Brick dust must stay out of the tapered roller bearings in a palletizing robot's pivots. Each has a rubber shaft seal, 60 x 80 x 7 mm, but the pin inside it is only 49.98 mm thick, so the lip needs a running surface. Counting inward from the seat's outer face, the seal lies between 0.5 and 7.5 mm, and the bearing's inner ring begins at 8 mm. The seal is pressed in first, and this piece is then pushed through it from outside. It ends up clamped between the inner ring and a shoulder, in the stack that sets the bearings' preload. The joint swings to and fro at up to 135°/s, with grease inside and grit outside. With twelve in each robot, that makes 4,800 a year.

Grit caught under a lip cuts a groove in soft steel, so the running surface has to be hard. I turn the sleeve from 16MnCr5 tube, case-harden it, and grind the track.

The neighbours set the main sizes: a 50 mm bore to slide on the pin, 60 mm outside for the lip, and 8 mm of length to bring the sleeve flush with the seat's face. Both end faces are ground as well, because they lie in the preload stack and any error there would tilt the bearing's ring.

What is left to choose is the way in. The sleeve enters a seal that is already in place, and a square edge could fold the lip over. So its first 3.5 mm are a cone from 56 to 60 mm, which opens the lip gradually. The other 4.5 mm are the cylindrical track.

A 60 mm shaft needs a lead-in from 56 mm, because the relaxed lip is itself only about 58 to 59 mm wide, and the edge of a cone that started at 58 mm could still catch it. The length of 3.5 mm keeps the cone to 30° to the axis. The 4.5 mm of track that remain still carry the lip, which sits in the outer half of the seal, at most 4 mm from the seat's face.

The part in FreeCAD (millimetres):

```python
"""Seal sleeve."""

import FreeCAD as App
import Part
from FreeCAD import Vector

PIVOT_BEARING = (50, 80, 20)  # 32010 X
PIVOT_SEAL, SEAL_ROOM = (60, 80, 7), 8  # a shaft seal closes each seat; its lip looks outward, so that old grease gets out and no dust gets in

start = -SEAL_ROOM
cone_length = 3.5
lead = 0.3  # chamfers the corners that stand out
bore_radius = PIVOT_BEARING[0] / 2
track_radius = PIVOT_SEAL[0] / 2


def make_seal_sleeve():
    # a cone that opens the lip, and the seal's track, clamped against the bearing's inner ring
    cone = Part.makeCone(track_radius - 2, track_radius, cone_length, Vector(0, 0, start))
    track = Part.makeCylinder(track_radius, SEAL_ROOM - cone_length, Vector(0, 0, start + cone_length))
    bore = Part.makeCylinder(bore_radius, SEAL_ROOM + 2, Vector(0, 0, start - 1))
    sleeve = cone.fuse(track).removeSplitter().cut(bore)

    # both ends of the bore, and the track's outer edge at z = 0
    corners = [
        e for e in sleeve.Edges
        if isinstance(e.Curve, Part.Circle)
        and (abs(e.Curve.Radius - bore_radius) < 1e-4 or abs(e.CenterOfMass.z) < 1e-4)
    ]
    return sleeve.Solids[0].makeChamfer(lead, corners)


result = make_seal_sleeve()
Part.show(result)
```
